Floor of a ride-on scrubber's welded frame; 300 a year. Datum: rear-axle centre, x rearward, y right, mm.
- Lies on 40 mm rails centred at y±310, x−1120 to 280, on cross rails between them centred at x−940, −350 and 40, and on two beams centred at y±148, x−1260 to −960. Wet surroundings.
- Battery tray on top, x−219 to 155, y±267: four blocks, 1260 N together.
- Tyres fill x±98 beyond y±355.
- Two tank halves, 800 N each; on them stand the full recovery tank, 1300 N, and, shared with the bulkhead, the driver, 1000 N. Their bolts: M8 at (−190,±362); M8 sliding ±8 at (−700,±200), (200,±362).
- Kingpin housing (−1089,0): Ø62, four M8 on R55 at 45°, sliding −1/+4. Stop pins Ø12 (−1082,±71).
- Steering bearing (−1237,0): Ø44, M10 at y±45.
- M8 bolts: (−820,±240), (−320,±240), (−1245,±100), (−1185,±100), (−235,0), (171,0).
- Screws from one side: M6 (235,−242), (235,−98); M5 (218,−173), (272,−173), (218,65), (272,65), (−858,−108), (−858,−84).
- Passages: Ø60 (244,125); Ø44 (−700,135), (−815,85), (−600,85), (−255,160); Ø20 (262,−70), (200,233).
- Moving through: Ø108 motors (−480,±167.5), 18 clearance; actuators, in openings of 76×43 at (−598,0), (228,0); pedal, in an opening of 40×16 at (−1152,−238).

The plate ties the rails together and gives nearly everything else its place, so I cut it in one piece from 6 mm S355 by laser. Every hole then comes from one program. It stays flat, because the rails underneath give the stiffness.

Its long edges run flush with the rails' outer faces at y ±330. The outer tank bolts lie at y ±362, but a full-width plate would foul the tyres. Two 64 mm tabs a side therefore reach out to y ±400, ahead of and behind the wheel, and a longer ledge further forward reaches ±385 under the water. If one tab took a whole tank half and half of what stands on the two, 800 + 1150 = 1950 N at 32 mm from the rail, it would see 62,400 / 384 = 163 MPa, under half of the steel's 355.

Sliding bolts get slots. The M5 and M6 screws are tapped straight into the 6 mm, so they need no nuts. The motor windows have 40 mm corner radii. Two more windows open the middle between x −190 and 0. The front two batteries stand over them. If the 80 mm web between the windows carried both alone, 630 N in the middle of the 350 mm between cross rails, it would see 55,125 / 480 = 115 MPa.

CAD program (CadQuery, mm):

```python
"""Chassis plate. x and y run from the rear axle's centre, z up from the floor."""

import math
import cadquery as cq

BOTH = (-1, 1)


def sin(degrees):
    return math.sin(math.radians(degrees))


def cos(degrees):
    return math.cos(math.radians(degrees))


def mirrored(half):
    """The points of a pattern or an outline that is symmetric in y."""
    return [*half, *[(x, -y) for x, y in half[::-1]]]


SKIRT_Z = 298
CLEAR = {3: 3.4, 4: 4.5, 5: 5.5, 6: 6.6, 8: 9, 10: 11, 20: 21}
PORT_D = 20
PLATE_T = 6
RAIL = 40
RAIL_Y = 310
RAIL_X = (-1120, 280)
KING_X, CHAIN_CENTRES = -1089, 148.3
SHAFT_X = KING_X - CHAIN_CENTRES
DECK_X, BRUSH_Y, MOTOR_OFFSET = -480, 242.5, 75
LINK_X = -880
LINK_RUN = 280
LIFT_X = LINK_X + LINK_RUN
SQUEEGEE_ACTUATOR_X = 226
PEDAL_X, PEDAL_Y = -1150, -237.75
BULKHEAD_X, BATTERY_X, PUMP_AT, FEED_AT, LOOM_AT = -300, -32, (235, -170), (-700, 135), (-815, 85)
WELL_HOLE = (-600, 85)
MOTOR_HOLE = (-255, 160)
SOUNDER_HOLE = (262, -70)
LOOM_HOLE, PIPE_HOLE, EXHAUST_AT, BREATHER_AT = 44, 60, (244, 125), (200, 233)
VALVE_X = -885
VALVE_Y = -140
VALVE_SCREWS = [(VALVE_X + 27, VALVE_Y + v) for v in (32, 56)]
SOUNDERS, SOUNDER_EAR = [(245, -173), (245, 65)], 27
SOUNDER_SCREWS = [(x + s * SOUNDER_EAR, y) for x, y in SOUNDERS for s in BOTH]
TANK_BOLTS, TANK_SLOT = [(-700, 200), (-190, 362), (200, 362)], 8  # the middle bolt places the tank; the others have slots for its shrinkage and its growth in warm water
LEDGE_X, LEDGE_Y, TAB_Y = (-655, -305), 385, 400  # the plate reaches out under the water's weight
NOSE_BOLTS = [(-820, s * 240) for s in BOTH]
STAND_BOLTS = [(x, s * 100) for x in (-1245, -1185) for s in BOTH]
HOUSING_R = 55
HOUSING_BOLTS = [(KING_X + HOUSING_R * cos(a), HOUSING_R * sin(a)) for a in range(45, 360, 90)]
CHAIN_TAKE_UP = (-1, 4)  # the kingpin's housing slides so far on slots, to tension the chain
BULKHEAD_BOLTS = [(BULKHEAD_X - 20, s * 240) for s in BOTH]
TIE_BOLTS = [(BATTERY_X + s * 203, 0) for s in BOTH]
PUMP_BOLTS = [(PUMP_AT[0], PUMP_AT[1] + s * 72) for s in BOTH]
UNIT_BOLTS = 45  # UCFL204: bolts 90 apart
STEER_LOCK, STOP_R = 75, 71  # the rear wheels drive, so the front ones never stand square across
STOP_D = 12
STOP_HOLE = 12.2
STOP_ANGLE = STEER_LOCK + 2 * math.degrees(math.asin(STOP_D / 2 / STOP_R))
LOCK_STOPS = [(KING_X + STOP_R * cos(STOP_ANGLE), s * STOP_R * sin(STOP_ANGLE)) for s in BOTH]


def window(centres, length, width, radius):
    """Cutters for windows with rounded corners."""
    return (
        cq.Workplane("XY", origin=(0, 0, SKIRT_Z))
        .pushPoints(centres)
        .rect(length, width)
        .extrude(-PLATE_T)
        .edges("|Z")
        .fillet(radius)
    )


edge = RAIL_Y + RAIL / 2
ledges = [(*LEDGE_X, LEDGE_Y), *[(x - 32, x + 32, TAB_Y) for x, _ in TANK_BOLTS[1:]]]
tabs = [c for start, stop, y in ledges for c in ((start - 4, edge), (start, y), (stop, y), (stop + 4, edge))]

# outline: the tabs' tips and roots, then the plate's ends
plate = (
    cq.Workplane("XY", origin=(0, 0, SKIRT_Z))
    .polyline(mirrored([(-1284, 246), (-1104, edge), *tabs, (RAIL_X[1] + 4, edge)]))
    .close()
    .extrude(-PLATE_T)
    .edges("|Z")
    .filter(lambda e: abs(e.Center().y) > edge + 1)
    .fillet(12)
    .edges("|Z")
    .filter(lambda e: abs(abs(e.Center().y) - edge) < 0.01 and -1100 < e.Center().x < RAIL_X[1])
    .fillet(6)
    .edges("|Z")
    .edges(">X")
    .fillet(10)
    .edges("|Z")
    .edges("<X")
    .fillet(20)
)

# holes; those of 5 and 6 are tapped M5 and M6, all others are plain
holes = [
    ([(KING_X, 0)], 62),
    ([(SHAFT_X, 0), FEED_AT], 44),
    ([EXHAUST_AT], PIPE_HOLE),
    ([SOUNDER_HOLE, BREATHER_AT], PORT_D),
    ([LOOM_AT, WELL_HOLE, MOTOR_HOLE], LOOM_HOLE),
    (mirrored(TANK_BOLTS[1:2]) + NOSE_BOLTS + TIE_BOLTS + STAND_BOLTS + BULKHEAD_BOLTS, CLEAR[8]),
    (PUMP_BOLTS, 6),
    (SOUNDER_SCREWS + VALVE_SCREWS, 5),
    (LOCK_STOPS, STOP_HOLE),
    ([(SHAFT_X, s * UNIT_BOLTS) for s in BOTH], CLEAR[10]),
]
for points, diameter in holes:
    plate = plate.pushPoints(points).hole(diameter)

# windows
plate = (
    plate.cut(window([(DECK_X + 5, s * (BRUSH_Y - MOTOR_OFFSET)) for s in BOTH], 190, 144, 40))
    .cut(window([(x + 2, 0) for x in (LIFT_X, SQUEEGEE_ACTUATOR_X)], 76, 43, 12))
    .cut(window([(PEDAL_X - 2, PEDAL_Y)], 40, 16, 4))
    .cut(window([(-95, s * 140) for s in BOTH], 190, 200, 30))
)

# slots in which the bolts travel along x
take_up = CHAIN_TAKE_UP[1] - CHAIN_TAKE_UP[0]
result = (
    plate.pushPoints(mirrored(TANK_BOLTS[::2]))
    .slot2D(2 * TANK_SLOT + 11, 11)
    .cutThruAll()
    .pushPoints([(x + sum(CHAIN_TAKE_UP) / 2, y) for x, y in HOUSING_BOLTS])
    .slot2D(take_up + CLEAR[8], CLEAR[8])
    .cutThruAll()
)
```
